Outer half of a toy lizard's right hind leg, with the whole foot. The leg turns endlessly about the hip and runs like a one-spoke wheel; the left one stands half a turn apart.

- Datum: hip axis at the toy's mid-plane; x rearward, y outward, z up with the foot down.
- Inner half: a glued cover meets this part at y 33.5. Its two pegs, 1.95 mm thick and 3 mm long, are at x, z = (-1, 14) and (20, 15.5). At the ankle it ends at z 1.
- The hip fitting stands out of the cover to y 37, 10 mm across; its two prongs, 7.1 mm across, go on to y 38.5. All of it must stay free.
- The belly reaches 21 mm below the hip axis and must clear a hard floor.
- Nothing beyond y 60, the carton's wall.
- Load: 100 mNm about the hip, both ways; knocks from the floor.
- 100,000 a year.

The leg has to keep the belly off the floor through a full turn and still look like a leg. It curls up over a knee 29.5 mm above the hip and comes down behind it, reaching 39.5 mm at most. Toes and knee bear in turn.

It is injection moulded in PVC, tough enough for constant knocks. The thigh is a 1.8 mm shell, open toward the cover, which leaves the hip fitting free. Two bosses take the cover's pegs in 4 mm deep holes, so they locate before the glue sets.

Below the ankle the part is solid and full width. The foot takes the floor's blows, so no glued seam runs through it. At 100 mNm a toe about 36 mm out sees 2.8 N.

The five toes are 5.8 mm thick at their tips and spread to about y 56. Webs of 2.6 mm fill the narrow ends between them. The curled foot needs slides in the mould, drawn at a slant past the thigh.

The part in CadQuery (millimetres):

```python
"""Hind leg right."""

import math
import cadquery as cq

WALL = 1.8  # shells
DRAFT = 0.7  # bosses and ribs
SCALE_DEPTH, SCALE_GROOVE = 0.3, 0.6  # the grooves between the scales
SIDES = (-1, 1)
FINE_DEPTH = 0.2
ARM_SCALE_GROOVE = 0.4
FINGER_JOINTS = ((0, 0.9), (0.3, 0.55), (0.55, 0.25), (0.75, 0.45), (1, 0))  # how far along, how much thinner than the tip
FINGER_CREASES = (0.55, 0.7, 0.85)  # how far along
LEG_Y = 33.5
LEG = ((-3.5, -13.5, -0.5, -13.7, 1.2), (-8.5, -12, 4, -12.5, 4.2), (-13, -6.5, 8, -8, 6.8), (-14.5, 2, 10, -1.5, 7.8), (-12.5, 11.5, 12, 3.5, 8),
       (-7, 21, 13, 6.5, 7.8), (1, 27.5, 14.3, 7.8, 7.5), (11, 29.5, 15.6, 8, 7.2), (21, 25.5, 17.3, 7, 6.9), (30, 17, 21, 4.3, 6.4),
       (38, 7.5, 26, 1.5, 6), (39.5, -0.5, 29.5, -1.5, 5.5), (36.5, -6, 32, -6, 3.5))
LEG_SCALES, LEG_SCALE_Y = (20, 5), 2  # along and across; they fade toward the seam and stop short of it
LEG_PEGS, LEG_PEG_D = ((-1, 14), (20, 15.5)), 2
ANKLE_Z = 1  # the inner cover ends here; the foot is one piece with the outer shell
FOOT_CURL = ((34, 6), (34.3, -3), (33.3, -11), (30.2, -18), (26, -25), (21, -31))  # the foot's middle surface: x, z
PALM = ((0.5, -33.5, 4.5, 4), (-2, -35, 6.5, 4.2), (-5, -37.5, 9.2, 3.7), (-9, -39, 9.5, 2.7), (-12.5, -39.5, 7.5, 1.3))  # z, y, half width, half thickness
TOE_R, FOOT_PULL = 2.9, 25  # the foot's slides draw out at this slant, past the thigh
TOE_WEBS, WEB_R, WEB_T = ((-47.6, -10), (-42.9, -12.8), (-38.8, -16.8)), 2.1, 2.6  # they fill the narrow ends between the toes: y, z
TOES = (((-32.5, -5), (-30.5, -17)), ((-35.5, -6), (-37, -22)), ((-38, -6), (-44.5, -25)), ((-40.5, -5.5), (-51, -18.5)), ((-41.5, -4), (-53, -9.5)))  # root and tip: y, z


def even(rows, count, steps):
    """Rows at even steps, on curves that pass through the given ones and never overshoot them."""
    rates = [[(v - u) / h for u, v in zip(a, b)] for a, b, h in zip(rows, rows[1:], steps)]
    slopes = [rates[0], *([2 * p * q / (p + q) if p * q > 0 else 0 for p, q in zip(a, b)] for a, b in zip(rates, rates[1:])), rates[-1]]
    out = []
    for i in range(count):
        s, k = i * sum(steps) / (count - 1), 0
        while k < len(steps) - 1 and s > steps[k]:
            s, k = s - steps[k], k + 1
        t, h = s / steps[k], steps[k]
        out.append([(1 + 2 * t) * (1 - t) ** 2 * a + t * (1 - t) ** 2 * h * p + t * t * (3 - 2 * t) * b + t * t * (t - 1) * h * q
                    for a, b, p, q in zip(rows[k], rows[k + 1], slopes[k], slopes[k + 1])])
    return out


def oval(centre, u, v):
    points = [centre + u * math.cos(k * math.pi / 6) + v * math.sin(k * math.pi / 6) for k in range(12)]
    return cq.Wire.assembleEdges([cq.Edge.makeSpline(points, periodic=True, parameters=list(range(13)))])


def limb(rows, across, count=14):
    """A finger, limb or ridge with round ends; each row's first half thickness lies toward across."""
    rows = list(rows)
    for way in (1, -1):
        a, b = rows[::way][:2]
        out = (cq.Vector(*a[:3]) - cq.Vector(*b[:3])).normalized() * min(a[3:])
        cap = [(*(cq.Vector(*a[:3]) + out * math.cos(math.radians(t))).toTuple(), *(r * math.sin(math.radians(t)) for r in a[3:])) for t in (15, 40, 65)]
        rows = (cap + rows[::way])[::way]
    rows, rings = even(rows, count, [math.dist(a, b) ** 0.6 for a, b in zip(rows, rows[1:])]), []
    for before, r, after in zip([rows[0], *rows], rows, [*rows[1:], rows[-1]]):
        ahead = (cq.Vector(*after[:3]) - cq.Vector(*before[:3])).normalized()
        v = ahead.cross(across).normalized()
        rings.append(oval(cq.Vector(*r[:3]), v.cross(ahead) * r[3], v * r[4]))
    return cq.Workplane(obj=cq.Solid.makeLoft(rings))


def post(x, y, root, tip, d, draft=DRAFT, on=cq.Plane.XY()):
    """A boss or a core pin along Z that is d across at its tip."""
    high = abs(tip - root)
    foot = cq.Plane(cq.Vector(x, y, root), cq.Vector(0.6, 0.8, 0), cq.Vector(0, 0, tip - root))
    if draft:
        solid = cq.Solid.makeCone(d / 2 + high * math.tan(math.radians(draft)), d / 2, high)
    else:
        solid = cq.Solid.makeCylinder(d / 2, high)
    return cq.Workplane(obj=solid.moved(on.location * foot.location))


def rib(xs, ys, root, tip, draft=DRAFT, on=cq.Plane.XY()):
    """A rib, block or pocket along Z that spans xs and ys at its tip."""
    high, (x0, x1), (y0, y1) = abs(tip - root), sorted(xs), sorted(ys)
    more, way = high * math.tan(math.radians(draft)), math.copysign(1, tip - root)
    foot = cq.Plane(cq.Vector(x0 - more, y1 + more if way > 0 else y0 - more, root), cq.Vector(1, 0, 0), cq.Vector(0, -way, 0))
    solid = cq.Solid.makeWedge(x1 - x0 + 2 * more, high, y1 - y0 + 2 * more, more, more, x1 - x0 + more, y1 - y0 + more)
    return cq.Workplane(obj=solid.moved(on.location * foot.location))


def about(centre, size):
    return centre - size / 2, centre + size / 2


def digit(path, r, pull):
    """A finger or toe along a path from 0 to 1, with creases across it that fade toward the parting."""
    side = pull.cross(path(1) - path(0))
    core = limb([(*path(t).toTuple(), r - less - FINE_DEPTH, r - less + 0.1) for t, less in FINGER_JOINTS], pull, 22)
    part = limb([(*path(t).toTuple(), r - less, r - less) for t, less in FINGER_JOINTS], pull, 22)
    for t in FINGER_CREASES:
        crease = rib((-r - 1, r + 1), about(0, ARM_SCALE_GROOVE), -2 * r, 2 * r, 0, cq.Plane(path(t), side, pull))
        part = part.cut(crease.cut(core))
    return part


def leg_ribs(count, wall=0):
    """Ribs across the leg: the point on its outer outline, the point on its inner one, and the half thickness."""
    rows = even(LEG, count, [math.dist(a[:2], b[:2]) for a, b in zip(LEG, LEG[1:])])
    ribs = []
    for before, r, after in zip([rows[0], *rows], rows, [*rows[1:], rows[-1]]):
        outer, inner = (cq.Vector(*r[i:i + 2]) + cq.Vector(after[i + 1] - before[i + 1], before[i] - after[i]).normalized() * (way * wall)
                        for i, way in ((0, 1), (2, -1)))
        ribs.append((outer, inner, r[4] - wall * math.hypot(1, (after[4] - before[4]) / math.dist(after[:2], before[:2]))))
    return ribs


def leg_body(way, wall=0):
    """The left leg outside (-1) or inside (1) of its seam; with a wall, the room in it, which runs past the seam."""
    arches = []
    for a, b, half in leg_ribs(22, wall):
        if half > 0.5:
            past = min(wall, 1) * 0.4
            centre = cq.Vector((a.x + b.x) / 2, -LEG_Y - way * past, (a.y + b.y) / 2)
            across = cq.Vector((a.x - b.x) / 2, 0, (a.y - b.y) / 2)
            points = [centre + across * math.cos(k * math.pi / 8) + cq.Vector(0, way * (half + past) * math.sin(k * math.pi / 8), 0) for k in range(9)]
            arches.append(cq.Wire.assembleEdges([cq.Edge.makeSpline(points, parameters=list(range(9))), cq.Edge.makeLine(points[-1], points[0])]))
    return cq.Workplane(obj=cq.Solid.makeLoft(arches))


def under_ankle(way, more=0):
    return rib((20, 60), (ANKLE_Z - 20, ANKLE_Z + more), LEG_Y - way * 12, LEG_Y + way * 12, DRAFT, cq.Plane.XZ())


def leg_half(way):
    grooves = leg_net(way).cut(leg_body(way).translate((0, -way * SCALE_DEPTH, 0)))
    room = leg_body(way, WALL).cut(under_ankle(way, 1.4 if way > 0 else 0))
    part = leg_body(way).cut(room)
    for x, z in LEG_PEGS:
        boss = post(x, z, LEG_Y - way * 10, LEG_Y, LEG_PEG_D + 2.2, DRAFT, cq.Plane.XZ())
        part = part.union(boss.intersect(leg_body(way, WALL / 2)))
    return part.cut(grooves)


def on_foot(y, z):
    curl = even(FOOT_CURL, 80, [a[1] - b[1] for a, b in zip(FOOT_CURL, FOOT_CURL[1:])])
    return cq.Vector(min(curl, key=lambda p: abs(p[1] - z))[0], y, z)


def hind_foot():
    palm = even(PALM, 10, [a[0] - b[0] for a, b in zip(PALM, PALM[1:])])
    foot = cq.Workplane(obj=cq.Solid.makeLoft([oval(on_foot(y, z), cq.Vector(-thick, 0, 0), cq.Vector(0, half, 0)) for z, y, half, thick in palm]))
    slant = math.radians(FOOT_PULL)
    pull = cq.Vector(-math.cos(slant), 0, -math.sin(slant))
    for root, tip in TOES:
        foot = foot.union(digit(lambda t: on_foot(*(a + (b - a) * t for a, b in zip(root, tip))), TOE_R, pull))
    for y, z in TOE_WEBS:
        middle, ahead = on_foot(y, z), on_foot(y, z - 2) - on_foot(y, z + 2)
        across = cq.Vector(0, 1, 0)
        web = post(0, 0, -10, 10, 2 * WEB_R, 0).rotate((0, 0, 0), (0, 1, 0), 90 - FOOT_PULL).translate(middle)
        foot = foot.union(web.intersect(post(0, 0, -WEB_T / 2, WEB_T / 2, 20, 0, cq.Plane(middle, across, ahead.cross(across)))))
    return foot


def leg_net(way):
    """The net of grooves between the scales, drawn from the side and extruded outward."""
    along, across = LEG_SCALES
    knots = [[a + (b - a) * (0.5 - 0.5 * math.cos(math.pi * (k + 0.6) / (across + 1.2))) for k in range(across + 1)] for a, b, _ in leg_ribs(along + 5)[2:-3]]
    strips = []
    for line in [*(row[:across + 1 - k % 2] for k, row in enumerate(knots)), *list(zip(*knots))[1:-1]]:  # every other one stops short of the knee's hollow
        turns = [(q - p).normalized() for p, q in zip([line[0], *line], [*line[1:], line[-1]])]
        edges = [[p + cq.Vector(-t.y, t.x) * (side * SCALE_GROOVE / 2) for p, t in zip(line, turns)] for side in SIDES]
        strip = cq.Workplane("XZ", origin=(0, way * LEG_SCALE_Y - LEG_Y, 0))
        if len(line) <= across + 1:
            strip = strip.polyline([edges[0][0], edges[0][-1], edges[1][-1], edges[1][0]]).close()
        else:
            strip = strip.spline(edges[0]).lineTo(edges[1][-1].x, edges[1][-1].y).spline(edges[1][::-1]).close()
        strips.append(strip.extrude(-way * 12).val())
    return cq.Workplane("XY").newObject(strips).combine()


def make_hind_leg_left():
    part = leg_half(-1)
    for x, z in LEG_PEGS:
        part = part.cut(post(x, z, LEG_Y - 1, LEG_Y + 4, LEG_PEG_D, DRAFT, cq.Plane.XZ()))
    return part.union(leg_body(1).intersect(under_ankle(-1))).union(hind_foot())


result = make_hind_leg_left().mirror("XZ")
```
